Cover film peeled from component tapes runs over a row of 27 wheels on one shaft, then hangs slack down their left side. A rod along that side has to keep the loose tails from drifting towards the reels. That rod is your part.

Its axis lies 22 mm left of the wheel shaft's axis and 4 mm below it. The wheels are 28 mm across; leave the film a gap of at least 5 mm.

Lengths count from the inner face of the front plate. A hanger carries the rod's rear end, with its front face at 505.5 mm. Behind it, from 515 mm, turns a pulley 61.6 mm across. Plate and hanger are 2.5 mm thick, each with a 4.5 mm hole on the rod's axis for an M4 x 10 screw.

Allow for a 10 N tug at the middle when someone clears film. Indoor air, 15 to 35 °C; 600 rods a year.

The gap for the film and the end screws settle the diameter. The axes are 22.4 mm apart, so a 6 mm rod leaves 22.4 - 14 - 3 = 5.4 mm beside the wheels. An 8 mm rod would leave 4.4 mm, which is too little. A 5 mm rod would have only 0.5 mm of wall round an M4 thread; 6 mm has 1 mm.

The rod is 505.5 mm long and fills the space between plate and hanger, so it ends clear of the pulley. Each end is tapped 12 mm deep, and the screws use 7.5 mm of that.

A 10 N tug at the middle bends it by about 2.2 mm (F L³ / 48 E I) and it springs back, still clear of the wheels.

Ground bar of stainless 303 is cut to length, faced, chamfered and tapped. Its surface is already smooth enough for film to slide on, and it needs no coating that could chip.

The part in OpenSCAD (millimetres):

```openscad
// Stripper rod.

$fn = 96;

PITCH = 0.7;  // of the M4 thread
POINT = 0.3;  // a drill's point over its diameter
SHAFT_CHAMFER = 0.3;
END_THREAD = 12;
END_DRILLED = 14;
PEEL_FRONT = 47.5;
HANGER_Y = 553;
ROD_D = 6;

d = ROD_D;
length = HANGER_Y - PEEL_FRONT;
thread = 4;
eps = 0.01;

// A round shaft up from z = 0, with chamfered ends.
module shaft(d, length, c) {
    rotate_extrude()
        polygon([
            [0, 0], [d / 2 - c, 0], [d / 2, c],
            [d / 2, length - c], [d / 2 - c, length], [0, length]
        ]);
}

// A blind hole down from z = 0, with its point.
module drill(d, depth) {
    rotate_extrude()
        polygon([[0, eps], [d / 2, eps], [d / 2, -depth], [0, -depth - POINT * d]]);
}

// A threaded hole down from z = 0.
module tapped_end(thread) {
    translate([0, 0, -END_THREAD])
        cylinder(d = thread, h = END_THREAD + eps);
    drill(thread - PITCH, END_DRILLED);
}

difference() {
    shaft(d, length, SHAFT_CHAMFER);

    // Threads in the ends of the shaft
    rotate([180, 0, 0])
        tapped_end(thread);
    translate([0, 0, length])
        tapped_end(thread);
}
```
